A DIN rail contactor hooks over the rail's upper lip; this sliding catch must snap behind the lower one, 1 mm thick and ending 17.5 mm below the rail's middle, and take up the play. A screwdriver, pulling down with up to 60 N, releases it within 2.2 mm. It runs in a T-groove that opens 43 mm below the middle, with a neck 11.2 mm wide and a head 13.8 mm wide, 0.85 to 2.85 mm behind the rail's face. The groove narrows by 0.5 mm toward the rail, and two channels, 3.2 to 5.6 mm either side of centre, run 0.7 mm further forward. A 3 mm spring, 11 mm long, pushes up with about 6.5 N from 32 mm below the middle, and a fixed screw head, 4.2 mm across, sits 39 mm below. Lifting the front lever with 60 N, 67 mm forward, loads the catch with 60 × 67 / 35 = 115 N. Yearly need: 200,000.

Acetal slides without grease and is tough enough for a catch, and injection moulding gives the bevel, wings and spring slot in one shot.

The bevel on the back, 2.2 mm high over 2 mm of depth, turns the push onto the rail into downward travel. Two wedges then rise 0.7 mm behind the lip. They touch it before the catch is fully up, so it settles without play, about 1 mm behind the lip.

Wings 13 mm across and 22 mm long carry the 115 N into the groove. The slot around the screw head is 6.7 mm long and stops the pull at 2.2 mm. The tip then clears the lip by only 0.2 mm, which is to be tested. With 60 N on the 3.5 mm screwdriver eye, the section beside the slot carries 60 / 17.3 = 3.5 MPa.

The spring goes in compressed and spreads under two lips 2 mm apart, so it can't fall out at the back.

The model, in CadQuery:

```python
"""Rail latch. x runs forward, with the rail's face at x = 5; z runs up from the rail's middle."""

import cadquery as cq

BOTH = (1, -1)
BOTTOM = -43
RAIL_X, RAIL_Z, RAIL_SLOT = 5, 17.7, 1.2  # foot for rail TH35, IEC 60715
LATCH_X, LATCH_W, LATCH_END, LATCH_TIP, LATCH_PULL = (1.4, RAIL_X - RAIL_SLOT), 10.4, -47.5, -15.5, 2.2
WING_X, WING_W, EYE_X, EYE_Z, EYE_D, LATCH_SEATS = 2.5, 13, 5.2, -44.6, 3.5, (-32, -21)
STOP_Z = -39
WEDGE_H = 0.7
WEDGE_Y = 3.6
STOP_SCREW = (2.2, 4.5, 4.2, 1.8)
LATCH_SPRING = (3, LATCH_SEATS[1] - LATCH_SEATS[0])


def block(x, width, z):
    """A rib or pocket from x[0] to x[1], centred on y = 0."""
    return (
        cq.Workplane("YZ", origin=(x[0], 0, sum(z) / 2))
        .rect(width, z[1] - z[0])
        .extrude(x[1] - x[0])
    )


def profile(points, y):
    """An outline in x and z, extruded from y[0] to y[1]."""
    return cq.Workplane("XZ", origin=(0, y[0], 0)).polyline(points).close().extrude(y[0] - y[1])


back, face = LATCH_X
corner = LATCH_END + 1
latch = (
    cq.Workplane("YZ", origin=(back, 0, 0))
    .moveTo(-LATCH_W / 2, corner)
    .lineTo(-LATCH_W / 2, BOTTOM)
    .lineTo(LATCH_W / 2, BOTTOM)
    .lineTo(LATCH_W / 2, corner)
    .threePointArc((0, LATCH_END), (-LATCH_W / 2, corner))
    .close()
    .extrude(EYE_X - back)
    .edges("|X").edges("<Z").fillet(0.8)
)
latch = latch.union(profile(
    [(back, BOTTOM), (face, BOTTOM), (face, LATCH_TIP), (face - 0.4, LATCH_TIP), (back, -RAIL_Z)],
    (-LATCH_W / 2, LATCH_W / 2),
))
latch = latch.union(block((WING_X, face), WING_W, (BOTTOM + LATCH_PULL, -RAIL_Z - 1)))
latch = latch.cut(cq.Workplane("YZ", origin=(back, 0, EYE_Z)).circle(EYE_D / 2).extrude(EYE_X - back))

# Two wedges take up the play on the rail's lip
for side in BOTH:
    latch = latch.union(profile(
        [(face, LATCH_TIP - 0.5), (face + WEDGE_H, -RAIL_Z), (face + WEDGE_H, -RAIL_Z - 1), (face, -RAIL_Z - 1)],
        (side * WEDGE_Y, side * LATCH_W / 2),
    ))

# The stop screw's head runs in a slot, and the spring goes in compressed and spreads under two lips
latch = latch.cut(
    cq.Workplane("YZ", origin=(back, 0, STOP_Z + (LATCH_PULL - 0.3) / 2))
    .slot2D(STOP_SCREW[2] + LATCH_PULL + 0.3, STOP_SCREW[2] + 0.4, 90)
    .extrude(face - back)
)
for x, width in (((WING_X, face), LATCH_SPRING[0] + 0.3), (LATCH_X, LATCH_SPRING[0] - 1)):
    latch = latch.cut(block(x, width, (LATCH_SEATS[0] - 0.5, LATCH_SEATS[1])))
latch = latch.cut(block(LATCH_X, LATCH_SPRING[0] + 0.3, (LATCH_SEATS[0] + 3, LATCH_SEATS[1] - 1)))

result = latch
```
